A thruster of an underwater robot stands off a flat aluminium bulkhead at a compound angle. Design the arm between them. The bulkhead's face is x = 0, with x pointing out of it; all sizes are in mm.

- Bulkhead: M5 threads at (y, z) = (−88, 22), (−88, 52) and (−127, 18).
- Thruster's foot: a flat round pad of 36 diameter, centred at (43.5, −147.7, 86.9). The direction from there to the thruster's centre, 54 away, is (0.695, −0.376, 0.612).
- The pad has four M3 threads, in metal inserts 5 long and flush with its face, on a 19 square, with sides parallel to the thruster's axis (−0.709, −0.497, 0.500).
- Thrust: 50 N either way along that axis, thousands of reversals, and knocks.
- The M3 screws go in before the arm is on the bulkhead; the M5 screws must be reached with the thruster in place. All must stay tight for years in water.
- 80 a year.

Two faces at a compound angle would mean several set-ups on a mill. Sintered PA12 gives the shape directly, needs no tool at 80 a year and doesn't corrode.

A round neck, 34 mm across at the root, blends into a 36 mm pad flange. From root to thruster the lever is 119 mm, so 50 N bend it with 6 N m. The neck leaves the foot at a slant: square to its run it is 34 mm wide there but only about 24 mm thick, which makes about 3 MPa on the full section. That still leaves plenty for the screw ways and for knocks.

The four M3 screws pass through 7 mm of nylon. Before the arm goes on the bulkhead, two are reached through 6.2 mm bores along the neck. The outer two lie near its surface, so their bores are opened into notches and no thin edge is left. On bare nylon, which creeps, the heads wouldn't stay tight for years. So the four holes are 4.5 mm, not a plain 3.4 mm, for stainless steel sleeves, 3.2 mm inside, that reach 7 mm down to the thruster's inserts and take the M3 preload. They go in ahead of the screws, by the same bores and notches. Their flanges, 0.5 mm thick under the heads, are 5.8 mm across, which leaves 0.4 mm to spare in the bores. Screws 12 mm long then hold in 4.5 mm of the inserts' 5 mm.

The foot is 14 mm thick. Nylon creeps under a tight screw, so its three holes are 7.5 mm, for steel sleeves that take the M5 preload. The neck stands clear of the sleeves' flanges and the screw heads, so the program's 13 mm recesses over them cut nothing away.

CAD program (CadQuery, mm):

```python
"""Left arm."""

import cadquery as cq

THRUSTER_X, THRUSTER_Y, THRUSTER_Z = 250, 168, 120
TOE, RISE, PAD_ROLL = 35, 30, 45
PAD_X, PAD_D, PAD_PITCH, PAD_FLANGE = 54, 36, 19, 6  # the common thruster foot: four M3 on a 19 square
PAD_COUNTERBORE = 6.2
PAD_LIMITER_D = 4.5  # flanged steel sleeves take the pad screws' preload off the nylon
BULKHEAD_X = 163
BULKHEAD_T = 12
ARM_ROOT, ARM_FOOT_T, ARM_HOLES = (8, 115, 42), 14, [(88, 22), (88, 52), (127, 18)]
ARM_NOTCH_TURN, ARM_NOTCH_L = 135, 30  # the two outer pad screws lie in open notches
LIMITER_D = 7.5
LIMITER_FLANGE_D = 12
BULKHEAD_FACE = BULKHEAD_X + BULKHEAD_T / 2
FORE = (1, 0, 0)
SIDES = (1, -1)


def thruster_plane():
    """The nose points outward and toward midships; the pad faces the bulkhead."""
    return (
        cq.Location((THRUSTER_X, THRUSTER_Y, THRUSTER_Z))
        * cq.Location((0, 0, 0), (0, 0, 1), 180 - TOE)
        * cq.Location((0, 0, 0), (0, 1, 0), 90 - RISE)
        * cq.Location((0, 0, 0), (0, 0, 1), PAD_ROLL)
    )


def notched(seats, side, width, height):
    """Opens counterbores to the side: along each place's x, from there upward."""
    return (
        seats.transformed(
            rotate=(0, 0, side * ARM_NOTCH_TURN),
            offset=(-PAD_PITCH / 2, side * PAD_PITCH / 2, 0),
        )
        .moveTo(width, 0)
        .slot2D(3 * width, width)
        .extrude(height)
    )


def make_right_arm():
    """Carries a thruster's pad from the bulkhead's face, which is x = 0."""
    thruster = cq.Location((-BULKHEAD_FACE, 0, 0)) * thruster_plane()
    pad = cq.Plane(thruster * cq.Location((PAD_X + PAD_FLANGE, 0, 0), (0, 1, 0), -90))
    root = cq.Plane(ARM_ROOT, (0, 1, 1), FORE)
    waist = cq.Plane((root.origin + pad.origin) * 0.5, root.xDir + pad.xDir, root.zDir + pad.zDir)

    foot = (
        cq.Workplane("YZ")
        .polyline([(81, 14), (135, 10), (135, 60), (81, 60)])
        .close()
        .extrude(ARM_FOOT_T)
        .edges("|X")
        .fillet(7)
    )
    neck = (
        cq.Workplane(root)
        .circle(PAD_D / 2 - 1)
        .copyWorkplane(cq.Workplane(waist))
        .circle(PAD_D / 2 - 1)
        .copyWorkplane(cq.Workplane(pad))
        .circle(PAD_D / 2)
        .loft()
    )
    flange = cq.Workplane(pad).circle(PAD_D / 2).extrude(PAD_FLANGE)
    arm = foot.union(neck).union(flange)

    seats = cq.Workplane(
        cq.Plane(thruster * cq.Location((PAD_X + PAD_FLANGE + 1, 0, 0), (0, 1, 0), 90))
    )
    arm = arm.cut(
        seats.rarray(PAD_PITCH, PAD_PITCH, 2, 2).circle(PAD_LIMITER_D / 2).extrude(-(PAD_FLANGE + 2))
    )
    arm = arm.cut(
        seats.pushPoints([(PAD_PITCH / 2, s * PAD_PITCH / 2) for s in SIDES])
        .circle(PAD_COUNTERBORE / 2)
        .extrude(80)
    )
    for s in SIDES:
        arm = arm.cut(notched(seats, s, PAD_COUNTERBORE, ARM_NOTCH_L))

    bolts = cq.Workplane("YZ").pushPoints(ARM_HOLES).circle(LIMITER_D / 2).extrude(ARM_FOOT_T)
    heads = (
        cq.Workplane("YZ", origin=(ARM_FOOT_T, 0, 0))
        .pushPoints(ARM_HOLES)
        .circle((LIMITER_FLANGE_D + 1) / 2)
        .extrude(8)
    )
    return arm.cut(bolts).cut(heads)


right = make_right_arm()
result = right.mirror("XZ")
```
